The lower front of a floor robot's chassis needs a cover that pulls off for service, 500 a year, in a dry hall at 0 to 40 °C. Its outside follows an upright outline about the turning axis: a 465 mm radius in front, flats at y = ±345 and 28 mm corners. It runs back to side covers that end at x = 277, and from 20 mm above the floor to an upper cover at z = 178; a steel rim 3 mm inside the outline takes M4 screws at ±14° and ±36°, z = 37. It must clear signal lamps of 166 × 12 mm centred at ±29.5°, z = 172, a scanner at x = 412 that looks out at z = 154 over 145° and needs 24 mm of height, a 28 mm rotary knob worked by hand at y = 95, z = 95, and a 3.5 mm cable at 8°, z = 28, whose plug is already fitted.

Every wall here is upright, so the shape curves in only one direction and needs no mould. Flat 3 mm ABS, coloured through, is laser cut with all its openings and then bent hot over a form. At 500 a year that saves an expensive tool, and painting too.

The panel starts at x = 278, a 1 mm seam from the side covers. The scanner's slot spans 32° of the front. Seen from the scanner's axis it opens about 149°. The lamp openings are notches in the top edge, 170 mm long, which leaves nearly 2 mm at each end; the upper cover closes them. The notches' floor lies at z = 165.5, 0.5 mm below the lamps' lower edge at z = 166. Level with that edge, it would leave next to nothing for the spread of cutting and hot bending.

A 50 mm hole gives fingers 11 mm round the knob. The cable's notch is 5.5 mm wide and open at the bottom, so the lead is laid in with its plug on. Screw holes of 5.5 mm for M4 allow for the spread of hot bending. The upper rear corners are rounded to 20 mm.

The model, in CadQuery:

```python
"""Front panel."""

import math
import cadquery as cq

BODY_R = 465
BODY_Y = 345
CORNER_R = 28
SKIN = 3
SEAM = 1
SEAM_X = 277
PANEL_TOP = 178
PANEL_CORNER_R = 20  # a panel's upper corners, beside the side covers
BAND_FLAT = 4  # straight between two bent radii
BUMPER_Z = 37
BUMPER_ANGLES = (14, 36)
EDGE_H = 10
EDGE_Z = 27
EDGE_LEAD_ANGLE = 8
LAMP_ANGLE = 29.5
LAMP_ARC = 21
LAMP_H = 12
LAMP_GAP = 0.5  # below a lamp, for the spread of cutting and hot bending
SLOT_ARC, SLOT_Z, SLOT_H = 32, 154, 24
BASE_Z = 20
SWITCH_Y = 95
SWITCH_Z = 95
SWITCH_WINDOW = 50
CLEAR = {3: 3.4, 4: 4.5, 5: 5.5, 6: 6.6, 8: 9, 10: 11}  # ISO 273
SIDES = (1, -1)


def on_drum(angle, z):
    """A workplane on the drum's skin, facing outwards, with its y up."""
    c, s = math.cos(math.radians(angle)), math.sin(math.radians(angle))
    return cq.Workplane(cq.Plane(origin=(BODY_R * c, BODY_R * s, z), xDir=(-s, c, 0), normal=(c, s, 0)))


def plan(inset, start_x):
    """The chassis' outline from one side round the front to the other, inset from the skin."""
    reach = math.hypot(BODY_R - CORNER_R, BAND_FLAT)
    bearing = math.asin((BODY_Y - CORNER_R) / reach)
    turn = bearing - math.atan2(BAND_FLAT, BODY_R - CORNER_R)
    centre_x, centre_y = reach * math.cos(bearing), BODY_Y - CORNER_R
    r, corner_r, side_y = BODY_R - inset, CORNER_R - inset, BODY_Y - inset

    def on_corner(angle):
        return centre_x + corner_r * math.cos(angle), centre_y + corner_r * math.sin(angle)

    x0, y0 = r * math.cos(turn), r * math.sin(turn)
    x1, y1 = on_corner(turn)
    x2, y2 = on_corner((turn + math.pi / 2) / 2)
    return (
        cq.Workplane("XY", origin=(0, 0, BASE_Z))
        .moveTo(start_x, -side_y)
        .lineTo(centre_x, -side_y)
        .threePointArc((x2, -y2), (x1, -y1))
        .lineTo(x0, -y0)
        .threePointArc((r, 0), (x0, y0))
        .lineTo(x1, y1)
        .threePointArc((x2, y2), (centre_x, side_y))
        .lineTo(start_x, side_y)
        .close()
    )


def ring_sector(radius, t, z, h, arc, angle=0):
    """Part of a ring about the turning axis, centred on the angle from +x."""
    return (
        cq.Workplane("XZ")
        .moveTo(radius, z)
        .rect(t, h)
        .revolve(arc, (0, 0, 0), (0, 1, 0))
        .rotate((0, 0, 0), (0, 0, 1), angle - arc / 2)
    )


def lead_notch():
    """The cable is laid in from below, with its plug on."""
    return (
        on_drum(EDGE_LEAD_ANGLE, EDGE_Z + 1)
        .center(0, -EDGE_H)
        .slot2D(2 * EDGE_H + CLEAR[5], CLEAR[5], 90)
        .extrude(2 * SKIN, both=True)
    )


slot_arc = SLOT_ARC
knob_y = SWITCH_Y
knob_z = SWITCH_Z
knob_window = SWITCH_WINDOW

height = PANEL_TOP - BASE_Z
panel = (
    plan(0, SEAM_X + SEAM)
    .extrude(height)
    .cut(plan(SKIN, SEAM_X - SKIN).extrude(height))
    .faces(">Z")
    .edges("<X")
    .fillet(PANEL_CORNER_R)
)
for s in SIDES:
    panel = panel.cut(ring_sector(BODY_R, 4 * SKIN, PANEL_TOP, 2 * (LAMP_H + LAMP_GAP), LAMP_ARC, s * LAMP_ANGLE))
panel = panel.cut(ring_sector(BODY_R, 4 * SKIN, SLOT_Z, SLOT_H, slot_arc))  # a scanner looks through this slot
knob_angle = math.degrees(math.asin(knob_y / BODY_R))
panel = panel.cut(  # finger room round the switch
    on_drum(knob_angle, knob_z).circle(knob_window / 2).extrude(4 * SKIN, both=True)
)
for s in SIDES:
    for a in BUMPER_ANGLES:
        panel = panel.cut(on_drum(s * a, BUMPER_Z).circle(CLEAR[5] / 2).extrude(2 * SKIN, both=True))
panel = panel.cut(lead_notch())

result = panel
```
